A quartz flow cell, 8 mm square with a 0.3 mm channel, stands 2 mm out of the top of an analyzer's optical bench, and this part leads the liquid from it into a hose without leaking or chipping the glass. With the cell's axis on the bench's top face as datum (mm), M3 threads lie at (±11, −3), a cover plate begins at y −12.4 and the detector stands beyond y 15. The hose's M5 barb has a face seal and points upwards; the liquid is saline with blood cells, at about 1 bar, followed by hypochlorite, and 2,000 are wanted each year.

The end of the glass should bear only on rubber. A 4 x 1.5 O-ring therefore lies in a 7 mm recess, 3.2 mm deep. With the cell reaching 2 mm in, 1.2 mm is left for the ring, which squeezes it by a fifth.

Round the cell's end a socket, 11.4 mm across and 2.25 deep, centres the cell by its corners, 11.3 mm apart, and stays 0.25 mm clear of its end. A round socket can be milled plainly; a square one would need sharp inside corners.

The block is acrylic plate, 30 x 20 x 15, milled in two set-ups, so bubbles in the outlet show. Its front edge at y −12 clears the cover plate by 0.4 mm. A 1.5 mm passage runs straight up into the M5 port. Two 3.4 mm through holes take long screws, tightened lightly on soft washers, as acrylic cracks under hard heads.

The part in build123d (millimetres):

```python
"""Cell block. Above the cell, it leads the stream to waste."""

import math
from build123d import *

FRONT = (0, -1, 0)
UP = (0, 0, 1)
CUT = Mode.SUBTRACT
PITCH = {2: 0.4, 2.5: 0.45, 3: 0.5, 4: 0.7, 5: 0.8}
CLEAR = {2: 2.4, 2.5: 2.9, 3: 3.4, 4: 4.8}


def seats(way, *points):
    """Places for screws, nuts and fittings: +z points the way that the head faces."""
    return [Location(Plane(origin=p, z_dir=way)) for p in points]


CELL = (8, 0.3, 38)
CELL_H = 15
CELL_SEAT = (2.25, 3.2)
SHEATH_ROOM = 14
CELL_TAPS, CELL_PORTS = seats(UP, (-11, -3, 0), (11, -3, 0)), seats(UP, (0, 0, CELL_H)) + seats(FRONT, (0, -12, SHEATH_ROOM - 1.5))


def block(x0, x1, y0, y1, z0, z1, mode=Mode.ADD):
    with Locations(((x0 + x1) / 2, (y0 + y1) / 2, (z0 + z1) / 2)):
        Box(abs(x1 - x0), abs(y1 - y0), abs(z1 - z0), mode=mode)


def rod(d, z0, z1, places=(Pos(),), mode=Mode.ADD):
    with Locations(*[p * Pos(0, 0, (z0 + z1) / 2) for p in places]):
        Cylinder(d / 2, abs(z1 - z0), mode=mode)


def tapped(places, m, depth):
    rod(m, -depth, 0, places, CUT)
    rod(m - PITCH[m], -depth - 1.5, 0, places, CUT)


def port(places, reach):
    """An M5 port for a hose barb, and its passage."""
    tapped(places, 5, 5)
    rod(1.5, -reach, 0, places, CUT)


def cell_head(high):
    """A socket centres it on the cell's corners; the O-ring in its floor is squeezed by a fifth."""
    block(-15, 15, -12, 8, 0, high)
    rod(round(CELL[0] * math.sqrt(2) + 0.1, 1), 0, CELL_SEAT[0], mode=CUT)
    rod(7, 0, CELL_SEAT[1], mode=CUT)
    rod(CLEAR[3], 0, high, CELL_TAPS, CUT)


with BuildPart() as head:
    cell_head(CELL_H)
    port(CELL_PORTS[:1], CELL_H)

result = head.part
```
